- Sits inside a push-in hose fitting, between the rubber seal and the ring of claws that holds the hose.
- Datum: a step in the housing, where a 9.4 mm bore meets an 8.4 mm one.
- Seal side: the 8.4 mm bore is 3.2 mm deep, and the seal must be left exactly 2.8 mm of it.
- Claw side: a spring-steel ring, 0.15 mm thick, 9.35 mm outside and 8.7 mm inside, must rest 2.35 mm above the datum. Its rim has to roll there as the claws open.
- Six claws lean in from that rim by 55 degrees, toward the seal. Their tips lie about 1.3 mm below it, 5.7 mm apart. They must be able to open to 6.3 mm, but not much farther, or they stay bent.
- To free the hose, the user pushes a release ring against the claws' bends, from the side away from the seal, and so opens them.
- The hose, up to 6.15 mm across, passes through.
- Oily air, vacuum to 10 bar; 5,000 needed yearly.

Three jobs meet in this ring: close the seal's space, carry the claw ring and stop the claws.

A spigot 8.35 mm across and 0.4 mm long enters the smaller bore and leaves the seal its 2.8 mm. The rim, 9.35 mm across, seats on the step and rises 2.35 mm to the claws.

Its top is only a narrow land, 0.2 mm wide, at the outer edge. A wide flat land would prop up the inner edge of the claw ring's rim, which must dip as the claws open, and keep it from rolling. Inside the land the bore falls away as a cone in two slopes, to 7.7 mm and then to 6.7 mm. The upper slope backs the claws' bends if the user presses hard. The 6.7 mm bore catches the claws when their tips are about 6.3 mm apart, and clears the largest hose.

The ring is turned from brass C360. It is enclosed and nothing slides on it, so it stays unplated.

CAD program (build123d, mm):

```python
"""Back ring."""

from build123d import *

seal_seat_d = 8.4
ring_seat_d = 9.4  # the housing's larger bore, which takes this ring and the claw ring
back_len, back_spigot_len, back_land, back_play = 2.35, 0.4, 0.2, 0.05
back_bore_d, back_cone_depth = 6.7, 1.6  # the claws open until their tips, 6.3 across, meet this bore
back_knee_d, back_knee_depth = 7.7, 0.55  # backs the claws' bends against a hard press
edge, lead = 0.2, 0.3

r, spigot_r = (ring_seat_d - back_play) / 2, (seal_seat_d - back_play) / 2
with BuildPart() as ring:
    with BuildSketch(Plane.XZ):
        Polygon((back_bore_d / 2, -back_spigot_len), (spigot_r, -back_spigot_len), (spigot_r, 0), (r - edge / 2, 0), (r, lead), (r, back_len),
                (r - back_land, back_len), (back_knee_d / 2, back_len - back_knee_depth), (back_bore_d / 2, back_len - back_cone_depth), align=None)
    revolve(axis=Axis.Z)

result = ring.part
```
